- The bearing on which a target's 2.7 kg rotor spins, all the way round and in both directions.
- It runs on a fixed, horizontal ribbed steel bar: 9.5 mm nominal, up to 12 mm over the ribs, not machined. Datum: the bar's axis, midway between two stops.
- The stops are flat rings, 20 mm outside and 13 mm inside, with faces 21.75 mm either side of the datum.
- The rotor's arm, 7.94 mm thick, sits at the datum and is joined permanently to the sleeve through a 19.35 mm hole.
- A disc centred 148 mm from the axis has 45 mm of side room and should keep at least 25.
- Blows of about 8 N s across the bar.
- Rain, mud, rust, paint on the bar, and hardly any oil.
- Yearly need: 10,000.

A ribbed, painted bar rules out a close fit, so this is a loose plain bearing that hangs on the bar. Stock drawn tube, 19.05 mm outside with a 2.8 mm wall, fits the arm's hole and leaves a 13.45 mm bore. That is 1.45 mm over the highest ribs, with room for grit. The tube is mild steel, so it welds easily to the arm.

Length sets the wobble. At 42 mm the sleeve has 1.5 mm of end play between the stops. On a bare 9.5 mm bar it can tilt by 3.9 in 42, which moves the disc about 14 mm sideways and leaves some 30 mm. A shorter sleeve would tilt more.

It is sawn to length and deburred. The bore stays as drawn and gets a little oil after coating.

The model, in CadQuery:

```python
"""Sleeve. Origin in its middle, on its own axis, which hangs up to 2 mm below the bar's."""

import cadquery as cq

SLEEVE_D, SLEEVE_L = 19.05, 42
SLEEVE_WALL = 2.8               # 3/4 in tube of 12 gauge
SLEEVE_BORE = SLEEVE_D - 2 * SLEEVE_WALL

result = (
    cq.Workplane("YZ")
    .circle(SLEEVE_D / 2)
    .circle(SLEEVE_BORE / 2)
    .extrude(SLEEVE_L / 2, both=True)
)
```
